We need the body that holds a small servo motor's stator and joins its end brackets, 10,000 a year. Take z from the rear end. The front bracket's 33.97 mm spigot enters 1.5 mm at z = 72.5, with M3 screws at x ±10, y ±16.5. The rear bracket's 31.57 mm plug enters 5.5 mm at z = 0, with M2 screws at ±8.5, ±15.2; an encoder cap seals on that end, with M2 screws at x ±17.4. A 31.2 mm brake lies up to z = 30.5 and 31.8 mm end windings from 31 to 38. The steel stator, 34.07 mm by 32 mm, starts at 38 and passes on 0.76 N m at up to 100 °C. At y = -19 a cable cover takes M2.5 screws at x ±8.2, z 33.5 and x 0, z 3.6; an M2.5 earth screw sits at x 6.7, z 22, and a 7 by 18 mm grommet lies lengthways at z 24. Stay within 42 mm square.

The section is constant along the length, so I extrude it in 6063-T6 and bore all seats in one chucking to keep the brackets and stator in line.

A 38 mm tube leaves 2 mm round the stator, too thin for M3. Two pads, 25 mm wide, carry those threads; their R2.5 corners are concentric with the screws and leave 1 mm of metal outside, with 0.8 mm toward the stator. One pad is also the cover's seat.

The stator's seat is 34 mm, so the heated frame shrinks on with 0.07 mm of grip. Aluminium grows more than steel, yet 0.04 mm remains at 100 °C. That presses at 70,000 × 0.04 × 2 / (34 × 17) = 9.7 MPa, ample for 0.76 N m.

Behind the seat a 33 mm relief clears the end windings, and its step stops the stator. The bore then narrows to 31.6 mm for brake and rear plug. There the wall is 3.2 mm, enough for the cap's M2 threads. A slot takes the grommet.

CAD program (OpenSCAD, mm):

```openscad
// Frame.

$fn = 96;
eps = 0.01;

BODY_D = 38;
PAD_W = 25;
PAD_R = 2.5;
PAD_BLEND = 1;
FRAME_Z = 28.5;
FRAME_L = 72.5;
TIE_X = 10;
TIE_Y = 16.5;
TIES = [for (sy = [-1, 1], sx = [-1, 1]) [sx * TIE_X, sy * TIE_Y]];
LEAD_IN = 0.3;
PITCH = [[2, 0.4], [2.5, 0.45], [3, 0.5]];
DRILL_ANGLE = 118;
STATOR_D = 34;
STACK_Z = 66.5;
BRAKE_BORE = 31.6;
RELIEF_D = 33;
RELIEF_L = 9;
TIE_THREAD = 7.5;
TIE_DRILL = 9.5;
REAR_X = 8.5;
REAR_Y = 15.2;
REARS = [for (sy = [-1, 1], sx = [-1, 1]) [sx * REAR_X, sy * REAR_Y]];
SMALL_THREAD = 5.5;
SMALL_DRILL = 7;
WINDOW_W = 7;
WINDOW_L = 18;
WINDOW_Z = 52.5;
EARTH_X = 6.7;
EARTH_Z = 50.5;
EAR_X = 17.4;
COVER_SCREW_X = 8.2;
COVER_SCREW_Y = 33.5;
TAIL_SCREW_Y = 3.6;
COVER_SCREWS = [[-COVER_SCREW_X, COVER_SCREW_Y], [COVER_SCREW_X, COVER_SCREW_Y], [0, TAIL_SCREW_Y]];

seat = STACK_Z - FRAME_Z;

// A blind tapped hole from z = 0 downward, with the drill's point.
module tapped_hole(d, thread, drilled) {
    core = (d - lookup(d, PITCH)) / 2;
    rotate_extrude()
        polygon([
            [0, eps], [d / 2, eps], [d / 2, -thread], [core, -thread], [core, -drilled],
            [0, -drilled - core / tan(DRILL_ANGLE / 2)]
        ]);
}

// The tube with its two pads, which frame, front bracket, gasket and cap share.
module body_section() {
    offset(r = -PAD_BLEND) offset(delta = PAD_BLEND)
        union() {
            circle(d = BODY_D, $fn = 192);
            offset(r = PAD_R)
                square([PAD_W - 2 * PAD_R, BODY_D - 2 * PAD_R], center = true);
        }
}

module bore() {
    rotate_extrude($fn = 192)
        polygon([
            [0, -eps],
            [BRAKE_BORE / 2 + LEAD_IN, -eps],
            [BRAKE_BORE / 2 + LEAD_IN, 0],
            [BRAKE_BORE / 2, LEAD_IN],
            [BRAKE_BORE / 2, seat - RELIEF_L - 1],
            [RELIEF_D / 2, seat - RELIEF_L],
            [RELIEF_D / 2, seat],
            [STATOR_D / 2, seat],
            [STATOR_D / 2, FRAME_L - LEAD_IN],
            [STATOR_D / 2 + LEAD_IN, FRAME_L],
            [STATOR_D / 2 + LEAD_IN, FRAME_L + eps],
            [0, FRAME_L + eps]
        ]);
}

// The window and the screw holes, seen from the front (-y).
module side_openings() {
    translate([0, WINDOW_Z - FRAME_Z])
        hull()
            for (s = [-1, 1])
                translate([0, s * (WINDOW_L - WINDOW_W) / 2])
                    circle(d = WINDOW_W);
    for (p = concat(COVER_SCREWS, [[EARTH_X, EARTH_Z - FRAME_Z]]))
        translate(p)
            circle(d = 2.5);
}

difference() {
    linear_extrude(FRAME_L)
        body_section();

    bore();

    for (p = TIES)
        translate([p[0], p[1], FRAME_L])
            tapped_hole(3, TIE_THREAD, TIE_DRILL);

    for (p = concat(REARS, [[EAR_X, 0], [-EAR_X, 0]]))
        translate([p[0], p[1], 0])
            rotate([180, 0, 0])
                tapped_hole(2, SMALL_THREAD, SMALL_DRILL);

    translate([0, -BODY_D / 4, 0])
        rotate([90, 0, 0])
            linear_extrude(BODY_D / 4 + eps)
                side_openings();
}
```
